Please design the hub that joins a steel gear to a one-way clutch in a helicopter's main drive. Heights are from the clutch's lower face.

The clutch is a drawn cup, 32 mm outside and 30 mm long, and needs a stiff, round seat over its whole length. The gear's web is 2.5 mm thick, from 3.5 to 6 mm up, with a 43 mm bore and six 4.5 mm holes on a 52 mm circle; M4 × 8 screws come from below. Larger holes in the web begin 31.5 mm from the axis. Higher up, at 19.5 to 20.5 mm, the hub passes a 44 mm hole in the grease case's lid. A pulley turns 0.5 mm above the clutch.

Torque peaks at 45 N m; the tooth force is 600 N at 75 mm radius. 120 a year, running in grease.

Every face is round about one axis, so the hub is turned from 7075 bar, with the clutch seat and the gear's spigot cut together. Six threads are the only other work.

The seat is bored to 31.97 mm, 0.03 mm under the cup, and runs the full 30 mm. Outside, the hub is 43 mm, so 5.5 mm of wall backs the cup. That also leaves 0.5 mm to the lid's hole, which holds the grease back.

The flange is 61 mm across and 6 mm thick, and sits on top of the web. Its edge, at 30.5 mm radius, stops short of the web's large holes. Below it, a 42.94 mm spigot centres the gear. At 45 N m each of the six M4 screws sees 45 / (0.026 × 6) = 290 N, which their clamping carries by friction. The threads go through the flange, so they can be tapped cleanly.

The model, in OpenSCAD:

```openscad
// Gear hub.

$fn = 96;

LEAD = 0.4;  // lead-in chamfer
CUP_PRESS = 0.03;  // interference of a drawn cup in aluminium, on the diameter
GEAR_Z = 362;
GEAR_WEB = 2.5;
GEAR_BORE = 43;
GEAR_BOLTS = 26;
CLUTCH = [25, 32, 30];
CLUTCH_Z = 358.5;

HUB_FLANGE = [GEAR_Z + GEAR_WEB - CLUTCH_Z, GEAR_Z + GEAR_WEB - CLUTCH_Z + 6];
CLUTCH_SEAT = (CLUTCH[1] - CUP_PRESS) / 2;
GEAR_HUB = [
    [CLUTCH_SEAT, 0, LEAD],
    [GEAR_BORE / 2 - 0.03, 0, LEAD],
    [GEAR_BORE / 2 - 0.03, HUB_FLANGE[0]],
    [30.5, HUB_FLANGE[0], LEAD],
    [30.5, HUB_FLANGE[1], LEAD],
    [GEAR_BORE / 2, HUB_FLANGE[1]],
    [GEAR_BORE / 2, CLUTCH[2], LEAD],
    [CLUTCH_SEAT, CLUTCH[2], LEAD]
];

function xy(p) = [p[0], p[1]];

// The point at a distance d from p on the way to q.
function toward(p, q, d) = xy(p) + (xy(q) - xy(p)) * d / norm(xy(q) - xy(p));

// A turned profile [r, z]: a third number breaks that corner.
function chamfered(points) = let (n = len(points)) [
    for (i = [0 : n - 1])
        let (p = points[i])
        for (q = len(p) == 3
                ? [toward(p, points[(i + n - 1) % n], p[2]),
                   toward(p, points[(i + 1) % n], p[2])]
                : [p])
            q
];

module gear_hub() {
    difference() {
        rotate_extrude()
            polygon(chamfered(GEAR_HUB));
        for (angle = [0 : 60 : 300])
            rotate([0, 0, angle])
                translate([GEAR_BOLTS, 0, 0])
                    cylinder(d = 4, h = CLUTCH[2]);
    }
}

gear_hub();
```
